- Walls off a laser scanner and its open viewing slot from the electrics of a wheeled robot.
- Datum: the robot's centreline (x = 0), y toward the slot, z from the steel floor plate. A shelf lies at z = 197.3.
- Scanner: 80 wide, ±58 over its feet, from y = 314 to 394. Two cables leave its left side at y = 333, z = 18 and 38.
- Outer skin: inner face at y = 398.5, flat to x = ±240. The slot is 440 wide. The skin comes off, and seals on foam 10 wide and 2 thick when squeezed.
- Behind the scanner a motor driver reaches y = 307.
- Castor parts rise through openings in the floor at |x| = 152 to 262, up to y = 358.5.
- Floor drains at x = ±100, y = 385.
- Spray and dirty water. 50 a year.

What's needed is one continuous wall from skin to skin round the scanner. A single strip of 1.52 mm DC01 does it with six bends and no joint that could leak, and it can be stitch-welded to the floor plate. Seam sealer along its foot closes the gaps between the stitches.

The back is 140 wide and stands between driver and scanner, with 2.7 mm to each. The side walls leave 11 mm beside the scanner's feet. From there two wings run out at 15°. They stay behind the scanner's view through the slot, pass about 16 mm in front of the openings for the castor parts, and keep both drains inside.

Each wing ends in a flat lip, about 14 wide, parallel to the skin. It stands 2 mm short of it, which is the squeezed foam.

The strip is 196.3 high, 1 mm less than the room under the shelf. That gap takes a bead of sealant, so the shelf can still be lifted. Two 12 mm holes in the left wall let the cables straight out through grommets.

CAD program (CadQuery, mm):

```python
"""Scanner niche. Walls the scanner and its slot off from the battery bay; what comes in drains through the floor. A bead of sealant closes it under the shelf.
Drawn with z = 0 at half its height, 98.15 above the floor plate."""

import math
import cadquery as cq

GASKET_GAP = 2
WIDTH, LENGTH, CORNER = 600, 800, 60
WAIST_Z = 310
SKIN = 1.52
SEAM = 1
INSIDE_Y = LENGTH / 2 - SKIN
FLOOR_Z, FLOOR, SHELF = 100, 6.35, 6.35
FLOOR_TOP = FLOOR_Z + FLOOR
LEG = WAIST_Z - SHELF - FLOOR_TOP
NICHE_X, NICHE_Y, NICHE_LIP, NICHE_SLANT, NICHE_HIGH = 70, 310.5, 14, 15, LEG - SEAM
NICHE_HOLE = 12
SCAN_LEAD_Y = 333
SCAN_LEADS = (18, 38)


def niche_path(side):
    """Corners of the strip's middle line, moved sideways by side (positive towards +y)."""
    lip, y = WIDTH / 2 - CORNER - NICHE_LIP, INSIDE_Y - GASKET_GAP - SKIN / 2
    slant = math.radians(NICHE_SLANT)
    wall_top = y - (lip - NICHE_X) * math.tan(slant)
    half = [
        (NICHE_X - side, NICHE_Y + side),
        (NICHE_X - side, wall_top + side * (1 - math.sin(slant)) / math.cos(slant)),
        (lip - side * math.tan(slant / 2), y + side),
        (lip + NICHE_LIP, y + side),
    ]
    return [(-px, py) for px, py in half[::-1]] + half


def edges_at(points):
    """Picks the edges that stand on these corners."""
    return lambda e: any(math.dist((e.Center().x, e.Center().y), p) < 0.01 for p in points)


lower, upper = niche_path(-SKIN / 2), niche_path(SKIN / 2)
inside_bends = upper[3:5] + lower[1:3] + lower[5:7]
outside_bends = lower[3:5] + upper[1:3] + upper[5:7]

strip = (
    cq.Workplane("XY")
    .polyline(lower + upper[::-1])
    .close()
    .extrude(NICHE_HIGH / 2, both=True)
)
strip = strip.edges("|Z").filter(edges_at(inside_bends)).fillet(SKIN)
strip = strip.edges("|Z").filter(edges_at(outside_bends)).fillet(2 * SKIN)

lead_holes = (
    cq.Workplane("YZ", origin=(-NICHE_X - SKIN / 2, 0, -NICHE_HIGH / 2))
    .pushPoints([(SCAN_LEAD_Y, z) for z in SCAN_LEADS])
    .circle(NICHE_HOLE / 2)
    .extrude(SKIN, both=True)
)

result = strip.cut(lead_holes)
```
